This is the wheel that a servo's motor drives directly. Heights run from its underside, in mm.

The motor pinion has 10 teeth, module 0.3, 20° pressure angle and shift +0.4. It stands 8.4 from the wheel's axis, between z −0.6 and 1.2, and turns at 20,000 rpm. The wheel is lowered onto it from above, past a fixed wall at radius 7.25.

The wheel sits on a steel pinion whose lowest 1.0 carries 12 teeth of module 0.3, shift +0.4, turned to 3.7 across. It must not slip there.

The housing floor is at z −0.3, and other gears pass over at z 1.4. The parts float 0.3 along their pin. Torque reaches 0.04 N m at stall. The gearbox is greased and sees no water. Plan for 30,000 a year.

A plain flat disc does this job. At 8.4 mm centres, 46 teeth of module 0.3 suit the 10-tooth pinion. Shifted −0.4, the wheel is 14.16 mm across and passes the fixed wall with 0.17 mm to spare.

The tooth force is only 0.04 / 0.0069 = 6 N, so a 1.0 mm face is enough. It also leaves 0.4 mm below the gears overhead, more than the 0.3 mm float. At that load brass C360 will do and cuts quickly, so I turn, broach and hob it with no heat treatment. Wear at motor speed is the thing to test.

A round press fit 1 mm long would be a poor hold. The hole is broached to the pinion's own tooth form instead, 3.68 mm across for teeth of 3.7 mm. The tooth flanks carry the torque, and the 0.02 mm press only keeps the wheel in place and true.

Each wheel tooth is thinned by 0.06 mm to give the mesh its backlash.

The part in build123d (millimetres):

```python
"""First gear wheel."""

from math import acos, cos, degrees, pi, radians, sin, tan
from build123d import *

MESH_1 = (0.3, 10, 46)
MESH_2 = (0.3, 12, 48)
SHIFT, PRESSURE_ANGLE = 0.4, 20  # pinions shifted out, wheels in
BACKLASH = 0.06
FACE_1 = 1.0
SEAT_1_D = 3.7
SEAT_PRESS, SEAT_RELIEF = 0.02, 0.2  # a pinion's stub teeth are a light press in its wheel, which leaves its bore running free on the pin


def polar(r, angle):
    return r * cos(radians(angle)), r * sin(radians(angle))


def tip_d(module, teeth, shift):
    return module * (teeth + 2 + 2 * shift)


def root_d(module, teeth, shift):
    return module * (teeth - 2.5 + 2 * shift)


def toothed(module, teeth, shift, backlash=0, tip=None, root=None):
    """Section of an involute gear, with a tooth on +x."""
    alpha = radians(PRESSURE_ANGLE)
    base = module * teeth / 2 * cos(alpha)
    top, bottom = (tip or tip_d(module, teeth, shift)) / 2, (root or root_d(module, teeth, shift)) / 2
    start = bottom if base < bottom + 0.02 else base

    def half(r):
        roll = acos(min(base / r, 1))
        return degrees((pi / 2 + 2 * shift * tan(alpha) - backlash / module) / teeth + tan(alpha) - alpha - tan(roll) + roll)

    step, flank = 360 / teeth, (start, (start + top) / 2, top)
    arc = lambda *points: Edge.make_three_point_arc(*(polar(r, a) for r, a in points))
    tooth = [arc(*((r, -half(r)) for r in flank)), arc((top, -half(top)), (top, 0), (top, half(top))), arc(*((r, half(r)) for r in flank[::-1]))]
    if start > bottom:
        tooth = [Edge.make_line(polar(bottom, -half(start)), polar(start, -half(start))), *tooth, Edge.make_line(polar(start, half(start)), polar(bottom, half(start)))]
    tooth.append(arc((bottom, half(start)), (bottom, step / 2), (bottom, step - half(start))))
    return Face(Wire([edge.rotate(Axis.Z, k * step) for k in range(teeth) for edge in tooth]))


def stub_hole(mesh, seat_d):
    """The toothed hole of a wheel, for the pinion of the next mesh."""
    module, teeth, _ = mesh
    return toothed(module, teeth, SHIFT, tip=seat_d - SEAT_PRESS, root=round(root_d(module, teeth, SHIFT) + SEAT_RELIEF, 1))


mesh = MESH_1
face = FACE_1
next_mesh = MESH_2
seat_d = SEAT_1_D

with BuildPart() as gear:
    extrude(toothed(mesh[0], mesh[2], -SHIFT, BACKLASH), face)
    extrude(stub_hole(next_mesh, seat_d), face, mode=Mode.SUBTRACT)

result = gear.part
```
